A level crossbar ties the two front legs of a spraying drone together and carries a small radar; at each end a joint of two mirror-image halves grips leg and bar, and this part is one of those halves, needed 600 times a year. The leg is an 18 mm tube that runs on both ways, and its upper part makes 68.5° with the bar, a 16 mm tube that starts 13 mm from the point where the axes cross. Both have 3.4 mm holes square to the plane of the tubes, the leg at the crossing and the bar 24 mm along, and in a hard landing the legs pull on the bar with about 150 N, amid mud and spray.

The pull is small and the shape is awkward: two half-round channels at 68.5°. Moulding gives both channels and the bolt pads in one shot, and glass-filled nylon stands the wet without corroding. Milling the same half from metal would cost more for strength that 150 N doesn't need.

The leg's channel is 36 mm long, centred on the crossing, with a 3 mm wall. The bar's channel reaches 31 mm from the crossing, so it covers 18 mm of bar, with a 2.5 mm wall.

Both tubes have cross holes, so two M3 bolts do everything: they draw the halves together and stop the tubes from sliding. No ears are needed. Both pads end 12.5 mm from the parting plane, although the tubes differ in size, so the same length of bolt fits both places. Each half stops 0.25 mm short of that plane, which leaves the bolts something to squeeze.

The part in CadQuery (millimetres):

```python
"""Bar tee left."""

import math
import cadquery as cq

CLEAR = {3: 3.4, 4: 4.5}
LEG_SPLAY = 21.5
LEG_D = 18
BAR_D = 16
TEE_WALL = 3
TEE_GAP = 0.5
TEE_HALF = 18
TEE_PAD = 8
BAR_BOLT = 24
BAR_SLEEVE = 31


def rod(at, along, d, length):
    plane = cq.Plane(origin=at, xDir=(0, 0, 1), normal=along)
    return cq.Workplane(plane).circle(d / 2).extrude(length)


DRAFT = 1.5
PAD_H = LEG_D / 2 + TEE_WALL + 0.5


def bar_tee_sleeves(hand):
    splay = math.radians(LEG_SPLAY)
    leg = cq.Vector(hand * math.sin(splay), math.cos(splay), 0)
    return [(leg * -TEE_HALF, leg, LEG_D, 2 * TEE_HALF), ((0, 0, 0), (hand, 0, 0), BAR_D, BAR_SLEEVE)]


sleeves = bar_tee_sleeves(1)
bolts = [(0, 0), (BAR_BOLT, 0)]

half = cq.Workplane("XY")
for k, (start, along, d, length) in enumerate(sleeves):
    half = half.union(rod(start, along, d + 2 * TEE_WALL - k, length))
for x, y in bolts:
    pad_r = TEE_PAD / 2 + PAD_H * math.tan(math.radians(DRAFT))
    half = half.union(cq.Workplane(obj=cq.Solid.makeCone(pad_r, TEE_PAD / 2, PAD_H, cq.Vector(x, y, 0))))
for start, along, d, length in sleeves:
    half = half.cut(rod(start, along, d, length))

upper = cq.Workplane("XY", origin=(0, 0, TEE_GAP / 2)).rect(100, 100).extrude(PAD_H)
holes = cq.Workplane("XY").pushPoints(bolts).circle(CLEAR[3] / 2).extrude(PAD_H + 0.5)

result = half.intersect(upper).cut(holes)
```
